Everything on a four-wheel magnetic welding carriage hangs from this one piece. Take the datum on the ground under its middle, x across and y along. Two axles cross at y = ±80.7, z = 26, each in two 12 × 28 × 8 mm bearings whose inner faces are at x = ±42.6, with 5 mm seals outside them; 52 mm wheels fill x = 58 to 80 on both sides. A bevel pinion stands at (−12, 80.7) in two stacked 28 × 8 mm bearings from z = 47.5. Its gearhead takes four M4 screws on a 49.5 mm square centred at (−12, 70.7). The magnet unit bolts up against z = 46 and swings up to z = 55. Torch mounts, box and guides bolt to the top at z = 62, the ends at y = ±120 and the web side at x = 75. A cover closes the underside at z = 6.5. A chain shoe sits inside the wall at x = −40 on two M5 screws at y = ±28, which are set between z = 25 and 31. A plunger works an end switch through each end at x = −17.5, z = 19, and the magnet's 9 mm shaft leaves the rear end at x = 14, z = 14. Magnets and weight load the wheels with 457 N. We need 300 a year.

The bearings must line up across the body while a magnet works inside it, so I mill the chassis from one block of 6061-T6. Aluminium leaves the magnet's field to the work. Both bores of an axle are bored through in one set-up, which fixes their alignment.

At the wheels the side walls run from 40 to 57 mm, 17 mm thick, which holds a bearing between two circlip grooves and the seal outside. Between the wheels the wall away from the web is left 34 mm thick, and the one on the web side is 14 mm thick at the deck's notch. The roof over the gear room is 16 mm thick, from z = 46 to 62, and takes the pinion's bearings. Over the magnet it is cut up to z = 56, leaving a 6 mm deck and 1 mm over the raised magnet unit.

The end walls are 8 mm thick. Wheel bays are cut from below, and all pockets have 6.5 mm corners for a 12 or 13 mm cutter. The deck is notched on the web side between y = −42 and 20.

The model, in CadQuery:

```python
"""Chassis."""

import math
import cadquery as cq

PITCH = {3: 0.5, 4: 0.7, 5: 0.8, 6: 1, 8: 1.25, 10: 1.5}
CLEAR = {3: 3.4, 4: 4.5, 5: 5.5, 6: 6.6, 10: 10.5}
LEAD_IN = 0.5
DECK_W, DECK_L, DECK_Z, DECK_T = 150, 240, 62, 6
BELLY_Z = 6.5
END_X = 52  # the end walls' outer edges, from the middle
WALL_OUT, WALL_IN = 57, 40  # the side walls
BAY_Y, ROOM_Y, FLANK_X = (51, 109), 112, 74  # wheel bays and gear room; between the outer wheels the wall is left thick
CEILING_Z, ROOM_R = 46, 6.5
WELL_X, WELL_Y = -19, (-61, 60)  # the magnet swings up into it
NOTCH_X, NOTCH_Y = 54, (-42, 20)  # through the deck and 3 mm into the side wall below it, under the near torch
COVER_SCREWS = [(x, y) for x in (-46, 46) for y in (-105, 0, 105)]
WIRE_HOLE, WIRE_HOLE_D, WIRE_RECESS, GROMMET_T = (27, 91), 12, 18, 3  # for a grommet 12 x 8
LEAD_HOLE, LEAD_HOLE_D = (0, 105.5), 5  # takes the rear end switch's leads up behind the bevel gear
WHEEL_D = 52
AXLE_Z = WHEEL_D / 2
CHAIN_PITCH = 6.35
CHAIN_LINKS = 66
SPROCKET_TEETH = 15
CHAIN_SLACK = 1
CHAIN_RUN = (CHAIN_LINKS - SPROCKET_TEETH) * CHAIN_PITCH / 2
AXLE_Y = (CHAIN_RUN - CHAIN_SLACK / 2) / 2
SHOE_WASHER = (5.3, 15, 2)
SHOE_TRAVEL = 6
SHOE_SCREWS = (-28, 28)
SHOE_SCREW_Z = 25
AXLE_PLAY = 0.1
BEARING_W = 8
BEARING_SEAT = 28.01
BEARING_X = 42.6  # its inner face; the outer ring lies between two circlips
CLIP_GROOVE = 29.4
CLIP_SLOT = 1.3
CLIP_X = (BEARING_X - AXLE_PLAY - CLIP_SLOT, BEARING_X + BEARING_W)  # the two grooves' inner flanks
MOTOR_X = -12
MOTOR_OFFSET = 10
MOTOR_BOLTS = 49.5
MOTOR_PILOT = 24
PINION_SEAT_Z = 47.5
MOTOR_Y, PILOT_HOLE = AXLE_Y - MOTOR_OFFSET, MOTOR_PILOT + 0.2
MOTOR_SCREWS = [(MOTOR_X + i * MOTOR_BOLTS / 2, MOTOR_Y + j * MOTOR_BOLTS / 2) for i in (-1, 1) for j in (-1, 1)]
PIVOT_X = 14
PIVOT_Z = 14
PIVOT_PLAY = 0.5
YOKE_Y = (-60, 57)
SHAFT_D = 9
FRICTION_T = 1
BRACKET_SCREWS = ([(-26, -12), (12, -12)], [(-3, 13), (8, 13)])
BRACKET_Y = (YOKE_Y[0] - FRICTION_T, YOKE_Y[1] + PIVOT_PLAY)  # their inner faces
SHAFT_HOLE = SHAFT_D + 0.4
PLUNGER_X = -17.5
PLUNGER_Z = 19
HOUSING_SCREWS = 16
PLUNGER_HOLE = 6
SWITCH_HOLES = 13
SWITCH_BUTTON = 2.5
SWITCH_PRESSED = 5.6
CAM_D = PLUNGER_HOLE - 0.2
SWITCH_X = PLUNGER_X + SWITCH_BUTTON
SWITCH_Z = PLUNGER_Z + CAM_D / 2 + SWITCH_PRESSED
BLOCK_X = 52
BLOCK_Z = 39
BLOCK_SCREWS = (31, 23)
SHIELD_SCREWS = (-76, 76)
SHIELD_SCREW_Z = 58.8
BOX_SCREWS = [(-66, 68), (62, 48), (62, 88)]
CARRIER_SCREWS = [(30, 72), (48, 72)]
HANDLE_SCREWS = [(-48, -2), (-33, -2)]
POST_X = -16
POST_Y = -116.5
CLAMP_SCREWS = [(-8, 23), (19, 23)]
FOOT_Y = 114.5
FOOT_SCREWS = (17, 57)


def grid(width, height):
    return [(i * width / 2, j * height / 2) for i in (-1, 1) for j in (-1, 1)]


def slab(x, y, z):
    middle = (sum(x) / 2, sum(y) / 2, sum(z) / 2)
    return cq.Workplane("XY", origin=middle).box(abs(x[1] - x[0]), abs(y[1] - y[0]), abs(z[1] - z[0]))


def bore(face, points, d, depth):
    """Round holes from a workplane; the depth's sign is along its normal."""
    return face.pushPoints(points).circle(d / 2).extrude(depth)


def lead_in(point, inward, d, size=LEAD_IN):
    return cq.Workplane(obj=cq.Solid.makeCone(d / 2 + size, d / 2, size, cq.Vector(*point), cq.Vector(*inward)))


def tapped(face, points, m, depth):
    """A blind thread, with its tap drill going on below it."""
    drill = depth + math.copysign(2 * PITCH[m], depth)
    return bore(face, points, m, depth).union(bore(face, points, m - PITCH[m], drill))


side, end, under = DECK_W / 2, DECK_L / 2, DECK_Z - DECK_T
chassis = slab((-FLANK_X, side), (-end, end), (BELLY_Z, under)).union(slab((-side, side), (-end, end), (under, DECK_Z)))

pockets = [((WALL_OUT, DECK_W), (-BAY_Y[1], BAY_Y[1]), under), ((NOTCH_X, DECK_W), NOTCH_Y, DECK_Z), ((-WALL_IN, WALL_IN), (-ROOM_Y, ROOM_Y), CEILING_Z),
           ((WELL_X, WALL_IN), WELL_Y, under), *[((-DECK_W, -x), (s * y, s * DECK_L), under) for x, y in zip((WALL_OUT, END_X), BAY_Y) for s in (-1, 1)]]
for x, y, top in pockets:
    chassis = chassis.cut(slab(x, y, (BELLY_Z, top)).edges("|Z").fillet(ROOM_R))

axles = [(-AXLE_Y, AXLE_Z), (AXLE_Y, AXLE_Z)]
for s in (-1, 1):
    wall = cq.Workplane("YZ", origin=(s * WALL_OUT, 0, 0))
    chassis = chassis.cut(bore(wall, axles, BEARING_SEAT, -s * (WALL_OUT - WALL_IN)))
    for y, z in axles:
        chassis = chassis.cut(lead_in((s * WALL_OUT, y, z), (-s, 0, 0), BEARING_SEAT))
    for x in CLIP_X:
        chassis = chassis.cut(bore(cq.Workplane("YZ", origin=(s * x, 0, 0)), axles, CLIP_GROOVE, s * CLIP_SLOT))

belly = cq.Workplane("XY", origin=(0, 0, BELLY_Z))
chassis = chassis.cut(tapped(belly, COVER_SCREWS, 3, 7))
for face, screws, (m, depth) in zip(BRACKET_Y, BRACKET_SCREWS, ((5, 11.5), (4, 8.5))):
    ceiling = cq.Workplane("XY", origin=(PIVOT_X, face, CEILING_Z))
    chassis = chassis.cut(tapped(ceiling, screws, m, depth))

for width, floor in ((SHOE_WASHER[1] + 1, WALL_OUT), (CLEAR[6], WALL_IN)):
    slots = (
        cq.Workplane("YZ", origin=(-side, 0, 0))
        .pushPoints([(y, SHOE_SCREW_Z + SHOE_TRAVEL / 2) for y in SHOE_SCREWS])
        .slot2D(SHOE_TRAVEL + width, width, 90)
        .extrude(side - floor)
    )
    chassis = chassis.cut(slots)

deck = cq.Workplane("XY", origin=(0, 0, DECK_Z))
chassis = (
    chassis
    .cut(bore(deck, [(MOTOR_X, AXLE_Y)], PILOT_HOLE, CEILING_Z - DECK_Z))
    .cut(bore(deck, [(MOTOR_X, AXLE_Y)], BEARING_SEAT, PINION_SEAT_Z - DECK_Z))
    .cut(lead_in((MOTOR_X, AXLE_Y, DECK_Z), (0, 0, -1), BEARING_SEAT))
    .cut(bore(deck, [LEAD_HOLE], LEAD_HOLE_D, CEILING_Z - DECK_Z))
    .cut(lead_in((*LEAD_HOLE, DECK_Z), (0, 0, -1), LEAD_HOLE_D))
    .cut(bore(deck, [WIRE_HOLE], WIRE_HOLE_D, -GROMMET_T))
    .cut(bore(deck.workplane(offset=-GROMMET_T), [WIRE_HOLE], WIRE_RECESS, CEILING_Z - DECK_Z + GROMMET_T))
    .cut(tapped(deck, MOTOR_SCREWS + CARRIER_SCREWS + BOX_SCREWS, 4, -8))
    .cut(tapped(deck, [(POST_X + x, POST_Y + y) for x, y in CLAMP_SCREWS], 5, -9))
    .cut(tapped(deck, HANDLE_SCREWS, 6, -11))
)

for s in (-1, 1):
    wall = cq.Workplane("XZ", origin=(0, s * end, 0))
    chassis = (
        chassis
        .cut(tapped(wall, [(BLOCK_X + x, BLOCK_Z + z) for x, z in grid(*BLOCK_SCREWS)], 4, s * 12))
        .cut(bore(wall, [(PLUNGER_X + i * HOUSING_SCREWS, PLUNGER_Z) for i in (-1, 1)], 5, s * 12))
        .cut(bore(wall, [(PLUNGER_X, PLUNGER_Z)], PLUNGER_HOLE, s * (end - ROOM_Y)))
        .cut(bore(wall, [(SWITCH_X + i * SWITCH_HOLES / 2, SWITCH_Z) for i in (-1, 1)], 3, s * (end - ROOM_Y)))
    )
rear = cq.Workplane("XZ", origin=(0, end, 0))
chassis = chassis.cut(bore(rear, [(PIVOT_X, PIVOT_Z)], SHAFT_HOLE, end - ROOM_Y))

right = cq.Workplane("YZ", origin=(side, 0, 0))
chassis = chassis.cut(tapped(right, [(y, SHIELD_SCREW_Z) for y in SHIELD_SCREWS], 3, -9))
chassis = chassis.cut(tapped(right, [(FOOT_Y, z) for z in FOOT_SCREWS], 5, -14.5))

result = chassis
```
